- Joins the column of a lifting arm to the deck of its base.
- Datum: the column's axis, on the deck's top face.
- The column is a steel tube, 180 mm outside with an 8 mm wall, standing on top. Four 10 mm gussets run out diagonally to 235 mm from the axis.
- The deck is 20 mm thick and has twelve M16 tapped holes. At y = ±200 they sit at x = −200, 0 and 200; at x = ±200 they sit at y = −135, 0 and 135. The bolts are 40 mm long under the head.
- The deck is clear to 440 mm from the axis in x and 500 mm in y.
- Worst load: 3.3 kN m of tilting from any side, when the hoist pulls at its limit, with about 4 kN downwards.
- Indoors, on view.
- 120 a year.

The tilting moment can come from any side. The weakest side has three bolts in its row, 400 mm from the opposite row. Each takes 3,300 / 0.4 / 3 = 2.8 kN, which is little for an M16.

Between that row and the tube the plate bends over a lever of 110 mm. At 500 mm wide and 20 mm thick it sees about 27 MPa, even with the gussets left out, so S235 will do. The 20 mm also leaves half of each 40 mm bolt for the deck's thread.

The plate is 500 mm square, which puts 50 mm of metal outside the bolt rows. It is laser-cut, with 17.5 mm holes drilled in a jig so that they match the deck. Tube and gussets are welded on, and the whole column is then painted. The corners are rounded to 10 mm, as they lie at ankle height.

The model, in build123d:

```python
"""Foot plate."""

from collections import namedtuple
from build123d import *

LOW = (Align.CENTER, Align.CENTER, Align.MIN)
HIGH = (Align.CENTER, Align.CENTER, Align.MAX)
DOWN = (0, 0, -1)
CLEAR = {3: 3.4, 4: 4.5, 5: 5.5, 6: 6.6, 8: 9, 10: 11, 12: 13.5, 16: 17.5}  # ISO 273 medium
Holes = namedtuple("Holes", "points along d depth kind blind sink pitch", defaults=("drill", False, 0, 0))


def grid(xs, ys, z=0):
    return [(x, y, z) for x in xs for y in ys]


def both(v):
    return (-v, v)


def clearance(points, size, depth, along=DOWN, sunk=False):
    return Holes(points, along, CLEAR[size], depth, sink=round(2.24 * size, 2) if sunk else 0)


def level(points, z):
    return [(p[0], p[1], z) for p in points]


FOOT_W, FOOT_T, FOOT_BOLT, FOOT_BOLT_INNER = 500, 20, 200, 135
FOOT_BOLTS = grid((-FOOT_BOLT, 0, FOOT_BOLT), both(FOOT_BOLT)) + grid(both(FOOT_BOLT), (-FOOT_BOLT_INNER, 0, FOOT_BOLT_INNER))
FOOT_HOLES = clearance(level(FOOT_BOLTS, FOOT_T), 16, FOOT_T)


def seats(holes, lift=0):
    """A place at the mouth of each hole, its z pointing out of the hole."""
    out = -Vector(holes.along)
    return [Location(Plane(Vector(p) + out * lift, z_dir=out)) for p in holes.points]


def core_hole(holes):
    """Diameter and full depth of the drilled hole."""
    if holes.kind != "tap":
        return holes.d, holes.depth
    return round(holes.d - holes.pitch + 0.001, 1), holes.depth + 3 * holes.pitch * holes.blind


def drill(*tables):
    """Cuts holes in the part that is being built."""
    for holes in tables:
        d, depth = core_hole(holes)
        with Locations(*seats(holes)):
            Cylinder(holes.d / 2, holes.depth, align=HIGH, mode=Mode.SUBTRACT)
            if holes.sink:
                Cone(0, holes.sink / 2, holes.sink / 2, align=HIGH, mode=Mode.SUBTRACT)
            if holes.blind:
                Cylinder(d / 2, depth, align=HIGH, mode=Mode.SUBTRACT)
                with Locations((0, 0, -depth)):
                    Cone(0, d / 2, 0.3 * d, align=HIGH, mode=Mode.SUBTRACT)


def block(size, *holes, corner=0):
    with BuildPart() as part:
        Box(*size, align=LOW)
        if corner:
            fillet(part.edges().filter_by(Axis.Z), corner)
        drill(*holes)
    return part.part


result = block((FOOT_W, FOOT_W, FOOT_T), FOOT_HOLES, corner=10)
```
